Each rear arm of the drone has a red lamp that must be seen from below and all round. Please design its lens.

Datum: the pod's axis at its lower edge, heights downward.
- The pod is a round wall, 23 mm outside and 20.6 mm inside. The lamp board faces down, its lower face 0.4 mm above the edge.
- A foot cap presses on the lens from below: a disc 14.8 mm across, its face at 4.4 mm. Two tubes of 5.3 mm diameter rise from it, 4.4 mm to each side of the axis, and pass through the lens to the arm.

The cap may take knocks of 15 N on landing, partly through the lens. Expect sun, rain and -10 to 40 °C. With two on each craft, we need 60,000 a year.

It must pass light and also stand in the path of a landing knock, so I take clear polycarbonate, which is tougher than acrylic, and mould it. The grade must be UV-stabilised, as plain polycarbonate yellows and turns brittle in the sun.

The lens is a shallow cup. Its rim bears on the pod's lower edge, and a spigot 20.2 mm across and 1 mm high centres it with 0.2 mm all round. The floor is 1.1 mm thick and lies 4.4 mm below the edge, where the cap meets it. Two 5.4 mm holes pass the cap's tubes, which also stop the lens from turning. The clamp needs no screw thread in the clear plastic, where it could start cracks.

The side wall slopes inward toward the floor, so light leaves sideways and down. Thirty-six flutes round the rim spread it and hide the board. They are drafted and run along the axis, so the mould opens straight.

The model, in build123d:

```python
"""Rear lens. A clear cup with a knurled rim under the rear pod.

The z axis is the pod's axis and runs upward; the pod's lower edge lies at z = 7.3.
"""

import math
from build123d import *

DRAFT = 0.7
FRONT_PIVOT, FRONT_MOTOR, FRONT_ANGLE = (27.5, -54.5), (122, -117), -32
REAR_PIVOT, REAR_MOTOR, REAR_ANGLE = (27.7, 47), (131, 117), 32
FOLD = 120
POD_R = 11.5


def polar(radius, angle, centre=(0, 0)):
    return centre[0] + radius * math.cos(math.radians(angle)), centre[1] + radius * math.sin(math.radians(angle))


def reach(pivot, motor, angle):
    """Where the motor lies, along and across its arm."""
    p = (Vector(*motor) - Vector(*pivot)).rotate(Axis.Z, -angle)
    return p.X, p.Y


ARM = {
    "front": dict(pivot=FRONT_PIVOT, angle=FRONT_ANGLE, fold=FOLD, pod=reach(FRONT_PIVOT, FRONT_MOTOR, FRONT_ANGLE), bottom=44, knuckle=47, top=(60.5, 59.7), pod_top=54.5, ramp=(94.5, 101),
                  faces=(-6.3, 1), screws=(43, 84), middle=0, slope=0.21, spokes=(-48, 3), wire_angle=-22.5, comb=(16.3, -2.65), grip=((22.6, -45.2), -25, 2.6)),
    "rear": dict(pivot=REAR_PIVOT, angle=REAR_ANGLE, fold=-FOLD, pod=reach(REAR_PIVOT, REAR_MOTOR, REAR_ANGLE), bottom=7.3, knuckle=12.8, top=(28.6, 27.5), pod_top=16, ramp=(104, 112.6),
                 faces=(-4.5, 6), screws=(44, 97), middle=0.4, slope=0, spokes=(-31, 45), wire_angle=6, comb=(12, 0.7), grip=((23.3, 36), 0, 3.2)),
}
REAR_LENS_Z = 2.9
REAR_LENS_FLUTES = 36
CAP_SCREW_R = 4.4


def outline(points, inset=0.0, z=0.0):
    """A closed wire through corners (x, y) or (x, y, radius), moved in by inset."""
    ps = [Vector(p[0], p[1], z) for p in points]
    turn = math.copysign(1, sum(a.X * b.Y - a.Y * b.X for a, b in zip(ps, ps[1:] + ps[:1])))
    corners = []
    for k, p in enumerate(ps):
        a, b = (p - ps[k - 1]).normalized(), (ps[(k + 1) % len(ps)] - p).normalized()
        inward = Vector(-a.Y - b.Y, a.X + b.X) * (turn / (1 + a.dot(b)))
        tip = p + inward * inset
        if len(points[k]) < 3:
            corners.append([tip])
            continue
        convex = math.copysign(1, a.cross(b).Z) * turn
        radius, half = max(points[k][2] - convex * inset, 0.2), math.acos(a.dot(b)) / 2
        crest = tip + inward.normalized() * (convex * radius * (1 / math.cos(half) - 1))
        corners.append([tip - a * (radius * math.tan(half)), crest, tip + b * (radius * math.tan(half))])
    edges = []
    for here, there in zip(corners, corners[1:] + corners[:1]):
        edges += [Edge.make_three_point_arc(*here)] if len(here) == 3 else []
        edges.append(Edge.make_line(here[-1], there[0]))
    return Wire(edges)


def lean(height, draft=DRAFT):
    return abs(height) * math.tan(math.radians(draft))


def prism(points, z0, z1, inset=0.0, draft=DRAFT, plane=Plane.XY):
    """The outline, true at z0, extruded to z1 and narrowing by the draft."""
    if not draft:
        return Solid.extrude(plane * Face(outline(points, inset, z0)), plane.z_dir * (z1 - z0))
    return Solid.make_loft([plane * outline(points, inset, z0), plane * outline(points, inset + lean(z1 - z0, draft), z1)], ruled=True)


def turned(profile):
    """A profile in radius and z, revolved about z."""
    return Solid.revolve(Plane.XZ * Face(outline(profile)), 360, Axis.Z)


def keep(solid):
    add(solid, mode=Mode.INTERSECT)


top = ARM["rear"]["bottom"]
knurl = [polar(POD_R - 0.15 - 0.3 * (k % 2), 180 * k / REAR_LENS_FLUTES) for k in range(2 * REAR_LENS_FLUTES)]
with BuildPart() as p:
    add(turned([(0, REAR_LENS_Z), (8.6, REAR_LENS_Z, 1), (POD_R, top - 2.6), (POD_R, top), (10.1, top), (10.1, top + 1), (9, top + 1), (9, top - 0.3), (8.9, top - 2.2), (7.9, REAR_LENS_Z + 1.1), (0, REAR_LENS_Z + 1.1)]))
    keep(prism(knurl, top + 2, 0, draft=0.55))
    with Locations((0, 0, REAR_LENS_Z)), PolarLocations(CAP_SCREW_R, 2):
        Cylinder(2.7, 3.2, mode=Mode.SUBTRACT)

result = p.part
```
